Behind the rear panel of a robot's base, four cable receptacles need a holder, so that the moving harness can be unplugged and changed.
- The panel has two 4.5 mm holes, 22 mm apart on a level line. Datum: the panel's inner face and the middle between the holes.
- Receptacles face up and snap into a wall 2 mm thick. Bodies (across × inward) and centres (sideways, inward): 18 × 14 at (0, 36); 22 × 9 at (0, 51); 14 × 8 at (7.5, 21); 9 × 7 at (−9, 21).
- Leads leave downward. A cable gland's nut below reaches up to 13 mm under the holes; stay above it.
- A motor stands 93 mm in from the panel.
- Plugs are pushed in with a hand under the holder. In service it carries about 22 g of connectors and the leads.
- Dry, indoors, inside an earthed metal base; 3,650 a year.

The receptacles' barbs ask for a 2 mm wall and the load is next to nothing, so one piece of 2 mm steel sheet does: laser cut, bent once and zinc plated. A shelf 36 mm wide reaches 60 mm inward, and a leg 17 mm high lies against the panel.

The leg rises from the shelf instead of hanging below it. The shelf's underside is then 11 mm under the holes, 2 mm above the gland's nut. The holes start almost 5 mm beyond the bend, so they don't distort and the nuts sit flat.

Each cut-out is 0.2 mm larger than its receptacle. The webs between the rows are 3.3 mm at the narrowest. The row with two cut-outs leaves only 12.6 mm of the width, which is why a plug should be pushed home with the shelf supported. The free corners are rounded to 3 mm, as hands and leads pass them.

CAD program (build123d, mm):

```python
"""Connector bracket.

x = 0 lies midway between the panel's holes. y runs inward from the panel's inner face, and z up from the shelf's underside, 11 below the holes.
"""

from types import SimpleNamespace as Sizes
from build123d import *

CLEARANCE = {3: 3.4, 4: 4.5, 5: 5.5}
BRACKET = Sizes(t=2, bend=2, half=18, deep=60, high=17, v=47, screws=[(-11, 11), (11, 11)])
POWER_PORT, SIGNAL_PORT = Sizes(size=(18, 14), at=(0, 36)), Sizes(size=(22, 9), at=(0, 51))
USER_PORT, SENSOR_PORT = Sizes(size=(14, 8), at=(7.5, 21)), Sizes(size=(9, 7), at=(-9, 21))
PORTS = [POWER_PORT, SIGNAL_PORT, USER_PORT, SENSOR_PORT]
PORT_PLAY = 0.2
BRACKET_FOLD = BRACKET.t + BRACKET.bend


def bracket_shelf():
    """The shelf of the connector bracket, from its bend on."""
    with BuildSketch() as shelf:
        with Locations((0, BRACKET_FOLD)):
            Rectangle(2 * BRACKET.half, BRACKET.deep - BRACKET_FOLD, align=(Align.CENTER, Align.MIN))
        fillet(shelf.vertices().group_by(Axis.Y)[-1], 3)
        for port in PORTS:
            with Locations(port.at):
                Rectangle(*(side + PORT_PLAY for side in port.size), mode=Mode.SUBTRACT)
    return shelf.face()


def bracket_leg():
    """The leg that lies against the panel, with its height as y."""
    with BuildSketch() as leg:
        with Locations((0, BRACKET_FOLD)):
            Rectangle(2 * BRACKET.half, BRACKET.high - BRACKET_FOLD, align=(Align.CENTER, Align.MIN))
        fillet(leg.vertices().group_by(Axis.Y)[-1], 3)
        with Locations(*BRACKET.screws):
            Circle(CLEARANCE[4] / 2, mode=Mode.SUBTRACT)
    return leg.face()


with BuildPart() as bracket:
    with BuildSketch(Plane.YZ):
        with Locations((BRACKET_FOLD, BRACKET_FOLD)):
            Circle(BRACKET_FOLD)
            Circle(BRACKET.bend, mode=Mode.SUBTRACT)
            Rectangle(BRACKET_FOLD, BRACKET_FOLD, align=Align.MAX, mode=Mode.INTERSECT)
    extrude(amount=BRACKET.half, both=True)
    extrude(bracket_shelf(), BRACKET.t, dir=(0, 0, 1))
    extrude(Plane.XZ * bracket_leg(), BRACKET.t, dir=(0, 1, 0))

result = bracket.part
```
